- Under a mower deck of 3 mm sheet, this part keeps the rear stiff from side to side, holds the two skirts apart and closes the rear of the belt's space.
- Datum, deck at a 30 mm cut: x forward, y from the centreline, z up from the ground.
- Deck underside: z 122. Skirts' inner faces: y ±265. Both are welded to the deck along their upper edges.
- Two lengthwise walls meet this part's front face at x −247, from y 61 to 64 on each side.
- The belt's floor ends at x −246; its lower face is at z 65.
- The blades sweep back to x −223; their screws reach up to z 52.
- Load: about 200 N at mid-width when the deck's rear grounds on a hump.
- Grass, stones, water. One per machine, 600 a year.

The sheet bends easily across its width, so the rib stands on edge under it. It is flat S235, 3 mm like the sheet it is welded to, and laser-cut in one piece without a bend.

It fills the 530 mm between the skirts and so spaces them in the jig. Its lower edge is at z 65, level with the belt's floor, which closes the rear of that space. That makes it 57 mm deep. With 200 N in the middle it sees 200 × 530 / 4 / 1,620 mm³ = 16 MPa, so stiffness and welding set the thickness, not strength.

The blades pass 24 mm ahead of its front face. Both upper corners are cut off by 6 mm, so that the rib clears the welds between deck and skirts and seats fully.

CAD program (CadQuery, mm):

```python
"""Rear rib, drawn flat: x runs across the deck from the centreline, y up from the ground, z rearward from the front face."""

import cadquery as cq

DECK_TOP = 125
DECK_T = 3
DECK_NARROW = 268
DECK_UNDER = DECK_TOP - DECK_T
RIB_BOTTOM = 65
RIB_SNIPE = 6

half = DECK_NARROW - DECK_T

corners = [(half, RIB_BOTTOM), (half, DECK_UNDER - RIB_SNIPE), (half - RIB_SNIPE, DECK_UNDER)]
rib = (
    cq.Workplane("XY")
    .polyline(corners + [(-y, z) for y, z in reversed(corners)])
    .close()
    .extrude(DECK_T)
)

result = rib
```
